- A toy quadcopter has a short stub arm on each side, ending in a small post. This part makes the post look like one more rotor; it does not turn.
- Datum: the post's flat top, 4 mm across, and its upright axis.
- The post has a rectangular hole, 2.76 mm along the stub and 2.3 across it. 5.5 mm down, the hole ends at the lower edges of a rib, one at each end of its long side; below them the post is hollow.
- Real blades sweep 8 mm above the datum. Toward the body, the stub's back lies 1.1 mm below the datum at 14.5 mm from the axis.
- Outward, stay within 29 mm of the axis, behind the line of the rotor guards.
- Falls from 1.5 m: it may pop off, but must go back by thumb.
- 400,000 a year.

Only the look and the snap matter here. Two lobes, 31 mm long in all and up to 5.4 wide, read as a propeller. They are 1.1 mm thick and rise 3 degrees outward. A 3.8 mm hub sits on the post's top.

The rectangular hole already stops it turning, so one split peg does the rest: two prongs, 0.8 mm thick and 2 wide, with 1.2 between them. Each carries a 0.35 mm barb that catches under the rib. Going in, a prong bends by that much over 5.5 mm, a strain of 1.5 x 0.8 x 0.35 / 5.5² = 1.4%, easy for polypropylene. The barb's upper face slopes 30 degrees, so a hard knock or a firm pull can free the vane. The prongs measure 2.8 mm over their outsides in a 2.76 mm hole, which takes out the rattle.

It is moulded in one piece, parted along the middle of the lobes, with two small jaws to form the barbs.

The part in CadQuery (millimetres):

```python
"""Side vane, about the post's axis, with +x outward along the stub. z = 0 is the middle of the lobes at that axis, 1 mm above the post's flat top."""

import math
import cadquery as cq

WALL = 1.0
LEAD_IN = 0.3
SIDE_POD_TOP_Z = 21.5
VANE_Z, VANE_T, VANE_RISE, VANE_HUB_D = 22.5, 1.1, 3, 3.8
VANE_ROWS = [(-15.5, 0), (-14.6, 1.6), (-12, 2.2), (-7, 2.2), (0, 1.6), (5, 2.1), (10.5, 2.7), (14.4, 2.1), (15.8, 0)]  # from its hub outward, half width
PRONG_T, PRONG_W, PRONG_L, PRONG_GAP = 0.8, 2, 5.5, 1.2  # its split peg
PRONG_BARB, PRONG_SLOPE = 0.35, 30  # the slope lets the vane go at a firm pull


def tan(degrees):
    return math.tan(math.radians(degrees))


def level(z):
    return cq.Workplane("XY", origin=(0, 0, z))


seat, inner, outer = SIDE_POD_TOP_Z - VANE_Z, PRONG_GAP / 2, PRONG_GAP / 2 + PRONG_T
catch = seat - PRONG_L
crest_z = catch - PRONG_BARB * tan(PRONG_SLOPE)
tip = crest_z - LEAD_IN - WALL

vane = (
    cq.Workplane("XY")
    .spline(VANE_ROWS + [(x, -half) for x, half in VANE_ROWS[-2:0:-1]], periodic=True, makeWire=True)
    .extrude(VANE_T / 2, both=True)
    .faces("|Z")
    .edges()
    .fillet(VANE_T / 3)
    .rotate((0, 0, 0), (0, 1, 0), -VANE_RISE)
)
hub = (
    level(seat)
    .circle(VANE_HUB_D / 2)
    .extrude(VANE_T * 0.8 - seat)
    .faces(">Z")
    .edges()
    .fillet(VANE_T / 5)
)
# two barbed prongs
prong = (
    cq.Workplane("XZ")
    .polyline([(inner - 0.05, seat), (inner, tip), (outer - LEAD_IN, tip), (outer + PRONG_BARB, crest_z - LEAD_IN), (outer + PRONG_BARB, crest_z), (outer, catch), (outer, seat)])
    .close()
    .extrude(PRONG_W / 2, both=True)
)

result = vane.union(hub).union(prong).union(prong.mirror("YZ"))
```
